- Guides a sliding hand lever under a drum trolley and passes its pull into the frame.
- Datum: the mouth, where the lever enters. Distances run inwards from there.
- Lever: 25 mm round, coated about 0.07 mm thick. At working length its end is 155 mm in, with 152 mm of tube bearing. It then slides in 370 mm further and must stop against a cap on this part's inner end.
- Two 25 mm cross members lie on top of it, at 17 and 512 mm.
- An M6 wing screw crosses horizontally at 55 mm. Its 13 mm boss must press on the lever; its nut sits outside, opposite.
- Load: 650 N down or 584 N up on the lever, 683 mm outside the mouth.
- 3,000 a year.

The stroke fixes the length: 155 + 370 = 525 mm, which also reaches just past the second cross member.

The lever's pull makes 650 N × 683 mm = 444 N m at the mouth. Over 152 mm of overlap its inner end presses on the wall with 2.9 kN. With the cross members taken as pinned supports, the sleeve sees up to 331 N m, or 286 MPa in a 30 x 2 tube. S355 allows 355.

The 26 mm bore leaves about 0.9 mm of play round the coated lever, enough to slide freely with dirt about.

It is stock tube, sawn and drilled. At 55 mm one wall has a 15 mm hole that lets the screw's boss through to the lever; the other has 6.6 mm for the shank, under the nut. Both are at the sides, at mid-height, where up-and-down bending gives the least stress.

CAD program (CadQuery, mm):

```python
"""Sleeve."""

import cadquery as cq

SLEEVE_D = 30
SLEEVE_WALL = 2
SLEEVE_L = 525
CLAMP_AT = 55  # from the sleeve's mouth
CLAMP_HOLE, BOSS_HOLE = 6.6, 15  # for the wing screw's shank under the nut, and for its boss opposite

sleeve = (
    cq.Workplane("XY")
    .circle(SLEEVE_D / 2)
    .circle(SLEEVE_D / 2 - SLEEVE_WALL)
    .extrude(SLEEVE_L)
)
for side, d in ((-1, CLAMP_HOLE), (1, BOSS_HOLE)):
    hole = cq.Workplane("YZ", origin=(0, 0, CLAMP_AT)).circle(d / 2).extrude(side * SLEEVE_D)
    sleeve = sleeve.cut(hole)

result = sleeve
```
